Where a shears' handle tube meets the blade's neck, a cover must hide the joint and carry a rubber stop. From its front face, measured back along the handle: the neck is 3 mm thick and reaches 17 mm inward (toward the other handle) and 10.5 mm outward of the axis; the 28 × 16 mm tube starts at 3 mm and has a 6.8 mm hole in its inner side at 22.5 mm. A rivet at 48 mm stands 1 mm proud of both flat faces and is up to 9.5 mm wide there.

The part waits on the neck, 16 mm forward of its place, while the rivet is set, then slides back over it and must stay put without tools. The stop is 13.4 mm thick, and its foot runs from 22.5 mm off the axis at the front to 25 mm at 30 mm back. Its 24.4 × 7.9 mm stem, centred at 15.5 mm, reaches in to 16 mm off the axis. It pushes with 560 N. 200,000 a year, outdoors.

Sliding on and staying put calls for a snap, and PP bends often without cracking. It is injection moulded, with slides for the bore, the neck's slot and the stop's pocket.

The 3 mm front wall stops against the tube's end; its slot clears the neck by 0.3 mm. Four ridges, 0.04 mm tight, steady the sleeve on the tube, and two channels 10.2 mm wide let the rivet heads pass.

In the pocket stands a tongue 8.5 mm long, 6 mm wide and 1.5 mm thick. A ramp of 11 degrees lifts it over the tube, then its barb drops 0.8 mm into the hole, where its square front keeps the collar from pulling off. The stop's stem ends 0.2 mm behind the tongue, so it can't lift again.

A boss on the inner side carries the 560 N into the sleeve. Ribbed cheeks, 14.2 mm apart, flank the stop's foot and keep it from spreading.

The part in FreeCAD (millimetres):

```python
"""Collar."""

import FreeCAD as App
import Part
from FreeCAD import Vector
from math import radians, sqrt, tan

OPENING = 24
SHUT = -19
STRIP = 3
SPLAY, HANDLE_X, HANDLE_Y, NECK_IN = 8, -74.5, -16.5, -17
TUBE_W = 28
TUBE_H = 16
CORE_DRAFT, BORE_PLAY = 0.5, 0.1
RIDGE_W, LEAD = 2, 6  # the plastics hold the tube by ridges with a lead-in
NIP = 0.04
TANG_W = 21
RIVET_X = -48
RIVET_HEAD = 9.5
COLLAR_L, COLLAR_SLANT, COLLAR_WALL, COLLAR_R, DRAFT = 56.5, 21, 3, 1, 1
COLLAR_FRONT, COLLAR_REAR = (31.5, 24), (32.5, 25)  # width, thickness
RIM_L, RIM_H = 4.5, 0.6
SEAT_FRONT, SEAT_REAR, BOSS_FOOT, BOSS_R, BOSS_T = (0, -22.5), (-30, -25), (-42, -14.5), 13, 14
FRAME = [(-0.05, -4, 1), (-37, -4, 1), (-22, -27, 1.5), (-4.5, -25.5, 2), (-0.05, -23, 1.5)]  # two ribs and the cheek between them
RECESS = [(-4.5, -2, 1), (-34.5, -2, 1), (-20.5, -23.5, 1), (-4.5, -22, 1)]
FRAME_T, CHEEK_T, BOSS_EDGE_R = 23, 18, 3.5
POCKET_X, POCKET_Y, POCKET_L, POCKET_T = -15.5, -10, 25, 8.5  # for the bumper's stem
SLOT_PLAY = 0.3
CHANNEL_W, CHANNEL_H = 10.2, 1.1  # room for the rivet's heads
CATCH_X = -22.5
CATCH_D = 6
CATCH_DEPTH = 0.8
CATCH_BACK = -15.8
PAD_L = 27
PAD_R = 1.5
PAD_REAR = (-PAD_L, HANDLE_Y + (HANDLE_X - PAD_L) * tan(radians(SPLAY + (OPENING + SHUT) / 2)))  # rear end of the stop's outer face; the pocket is cut out this far
X_AXIS, Z_AXIS = Vector(1, 0, 0), Vector(0, 0, 1)


def rounded(corners, grow=0, z=0):
    """A wire through corners (x, y, radius), counterclockwise, at height z and larger all round by so much."""
    arcs = []
    for i, (x, y, r) in enumerate(corners):
        corner = Vector(x, y, z)
        before = Vector(*corners[i - 1][:2], z)
        after = Vector(*corners[(i + 1) % len(corners)][:2], z)
        first = (corner - before).cross(Z_AXIS).normalize()
        last = (after - corner).cross(Z_AXIS).normalize()
        middle = (first + last).normalize()
        centre = corner - middle * (r / middle.dot(first))
        arcs.append(Part.Arc(*(centre + out * (r + grow) for out in (first, middle, last))))
    edges = []
    for arc, following in zip(arcs, arcs[1:] + arcs[:1]):
        edges += [arc.toShape(), Part.LineSegment(arc.EndPoint, following.StartPoint).toShape()]
    return Part.Wire(edges)


def flared(origin, x_dir, normal, width, height, radius, depth):
    """A rounded rectangle that widens by the core's draft with depth."""
    grow = depth * tan(radians(CORE_DRAFT))
    x, y = width / 2, height / 2
    corners = [(x, y, radius), (-x, y, radius), (-x, -y, radius), (x, -y, radius)]
    solid = Part.makeLoft([rounded(corners), rounded(corners, grow, depth)], True, True)
    solid.Placement = App.Placement(origin, App.Rotation(x_dir, normal.cross(x_dir), normal, "ZXY"))
    return solid


def oval(x, width, thick):
    """An oval wire across the X axis."""
    r = thick / 2
    y = width / 2 - r
    return Part.Wire([
        Part.LineSegment(Vector(x, -y, r), Vector(x, y, r)).toShape(),
        Part.Arc(Vector(x, y, r), Vector(x, y + r, 0), Vector(x, y, -r)).toShape(),
        Part.LineSegment(Vector(x, y, -r), Vector(x, -y, -r)).toShape(),
        Part.Arc(Vector(x, -y, -r), Vector(x, -y - r, 0), Vector(x, -y, r)).toShape(),
    ])


def ovals(rows):
    """A ruled loft through ovals (x, width, thickness)."""
    return Part.makeLoft([oval(*row) for row in rows], True, True)


def ellipse(x, width, thick):
    """An elliptic wire across the X axis."""
    curve = Part.Ellipse(Vector(x, width / 2, 0), Vector(x, 0, thick / 2), Vector(x, 0, 0))
    return Part.Wire([curve.toShape()])


def shrunk(x, by):
    """The tube's section at x as a row, smaller all round by so much."""
    return x, TUBE_W - 2 * by, TUBE_H - 2 * by


def socket(floor, ridge_end, mouth, tight):
    """The drafted bore that takes the tube, with four ridges that grip it and run out as a lead-in."""
    def drafted(x):
        return shrunk(x, -BORE_PLAY - abs(x - floor) * tan(radians(CORE_DRAFT)))

    run_out = ridge_end - LEAD
    ridge = Part.makeBox(floor - run_out, TUBE_H, RIDGE_W, Vector(run_out, 0, -RIDGE_W / 2))
    gripped = ovals([shrunk(floor, tight), shrunk(ridge_end, tight), (run_out, *drafted(mouth)[1:])])
    bore = ovals([drafted(floor), drafted(mouth)])
    for side, turn in ((1, 45), (1, -45), (-1, 135), (-1, -135)):
        turned = ridge.rotated(Vector(), X_AXIS, turn).translated(Vector(0, side * (TUBE_W - TUBE_H) / 2, 0))
        bore = bore.cut(turned.cut(gripped))
    return bore


def collar_body():
    """The outside of the collar: oval sleeve with a rim at its front, boss and ribs."""
    rim = Part.Face(ellipse(0, *(size + 2 * RIM_H for size in COLLAR_FRONT))).extrude(Vector(-RIM_L, 0, 0))
    rim = rim.makeFillet(COLLAR_R, [e for e in rim.Edges if isinstance(e.Curve, Part.Ellipse)])
    beyond = (
        Part.makeBox(COLLAR_L, 2 * COLLAR_L, 2 * COLLAR_L, Vector(-COLLAR_L, -COLLAR_L, -COLLAR_L))
        .rotated(Vector(), Z_AXIS, COLLAR_SLANT)
        .translated(Vector(-COLLAR_L, 0, 0))
    )
    sleeve = (
        Part.makeLoft([ellipse(-RIM_L / 2, *COLLAR_FRONT), ellipse(-COLLAR_L - 8, *COLLAR_REAR)], True)
        .cut(beyond)
        .fuse(rim)
    )

    section = [(FRAME[2][1], 0), (0, 0), (0, FRAME_T / 2), (FRAME[2][1], CHEEK_T / 2), (FRAME[2][1], 0)]
    cheeks = Part.Face(Part.makePolygon([Vector(-COLLAR_L, y, z) for y, z in section])).extrude(
        Vector(2 * COLLAR_L, 0, 0)
    )
    # the recess goes right through the frame; the boss fills it up to its own top
    recess = Part.makeLoft(
        [
            rounded(RECESS, -BOSS_T / 2 * tan(radians(DRAFT)), 0),
            rounded(RECESS, FRAME_T / 2 * tan(radians(DRAFT)), BOSS_T / 2 + FRAME_T / 2),
        ],
        True,
        True,
    )
    frame_h = FRAME_T / 2 + 1
    frame = (
        Part.makeLoft([rounded(FRAME), rounded(FRAME, -frame_h * tan(radians(DRAFT)), frame_h)], True, True)
        .common(cheeks)
        .cut(recess)
    )

    # the boss runs into the sleeve in a hollow arc from foot to heel
    foot = Vector(*BOSS_FOOT, 0)
    heel = Vector(SEAT_REAR[0] + 0.5, SEAT_REAR[1] - 2, 0)
    chord = heel - foot
    centre = (foot + heel) * 0.5 + chord.cross(Z_AXIS).normalize() * sqrt(BOSS_R**2 - (chord.Length / 2) ** 2)
    boss = Part.makeBox(-COLLAR_WALL - foot.x, -heel.y, BOSS_T / 2, Vector(foot.x, heel.y, 0)).cut(
        Part.makeCone(BOSS_R, BOSS_R + BOSS_T / 2 * tan(radians(DRAFT)), BOSS_T / 2, centre)
    )
    boss = boss.makeFillet(
        BOSS_EDGE_R,
        [e for e in boss.Edges if isinstance(e.Curve, Part.Circle) and e.CenterOfMass.z > BOSS_T / 4],
    )

    half = boss.fuse(frame)
    return half.fuse(half.mirror(Vector(), Z_AXIS)).cut(bumper_room()).fuse(sleeve)


def bumper_room():
    """What lies over the seat, between the cheeks."""
    along = Vector(*SEAT_FRONT, 0) - Vector(*SEAT_REAR, 0)
    out = along.cross(Z_AXIS).normalize()
    near = BOSS_T / 2 + 0.1
    far = near + COLLAR_L * tan(radians(DRAFT))
    start = Vector(*SEAT_FRONT, 0) - along * 1.5
    section = [(-near, 0), (near, 0), (far, COLLAR_L), (-far, COLLAR_L), (-near, 0)]
    return Part.Face(Part.makePolygon([start + out * d + Vector(0, 0, z) for z, d in section])).extrude(along * 3)


def catch_ramp():
    """The tube's section, tapered as the barb's lead-in: it lifts the tongue as the collar is pushed home."""
    return ovals([shrunk(CATCH_X - CATCH_D / 2, -CATCH_DEPTH / 2), shrunk(CATCH_X + CATCH_D / 2, CATCH_DEPTH), shrunk(-COLLAR_WALL, CATCH_DEPTH)])


def catch_barb():
    """A round stud, cut to a ramp behind; its square front bears on the edge of the tube's hole."""
    return Part.makeCylinder(
        CATCH_D / 2, POCKET_Y - CATCH_BACK, Vector(CATCH_X, POCKET_Y, 0), Vector(0, -1, 0)
    ).cut(catch_ramp())


def collar_bore():
    mouth, channel_end = -COLLAR_L - 10, RIVET_X + RIVET_HEAD / 2 + 1
    channel = flared(
        Vector(channel_end, 0, 0), Vector(0, 1, 0), Vector(-1, 0, 0),
        CHANNEL_W, TUBE_H + 2 * CHANNEL_H, 0.4, channel_end - mouth,
    )
    return socket(-COLLAR_WALL, 2 * LEAD - COLLAR_L, mouth, NIP).fuse(channel).cut(catch_barb())


def collar_slot():
    slot = Part.makeBox(
        COLLAR_WALL,
        TANG_W / 2 - NECK_IN + 2 * SLOT_PLAY,
        STRIP + 2 * SLOT_PLAY,
        Vector(-COLLAR_WALL, NECK_IN - SLOT_PLAY, -STRIP / 2 - SLOT_PLAY),
    )
    return slot.makeFillet(SLOT_PLAY, [e for e in slot.Edges if e.BoundBox.XLength > COLLAR_WALL / 2])


def collar_pocket():
    """It leaves the tongue standing on its rear wall, short enough to clear the neck while the collar is parked."""
    tongue = (
        Part.Face(oval(0, 3 * CATCH_D, CATCH_D))
        .extrude(Vector(POCKET_Y - CATCH_BACK, 0, 0))
        .rotated(Vector(), Z_AXIS, -90)
        .translated(Vector(CATCH_X - CATCH_D, POCKET_Y, 0))
    )
    return flared(
        Vector(POCKET_X, POCKET_Y, 0), X_AXIS, Vector(0, -1, 0),
        POCKET_L, POCKET_T, PAD_R, POCKET_Y - PAD_REAR[1],
    ).cut(tongue)


result = collar_body().cut(collar_bore()).cut(collar_slot()).cut(collar_pocket())
Part.show(result)
```
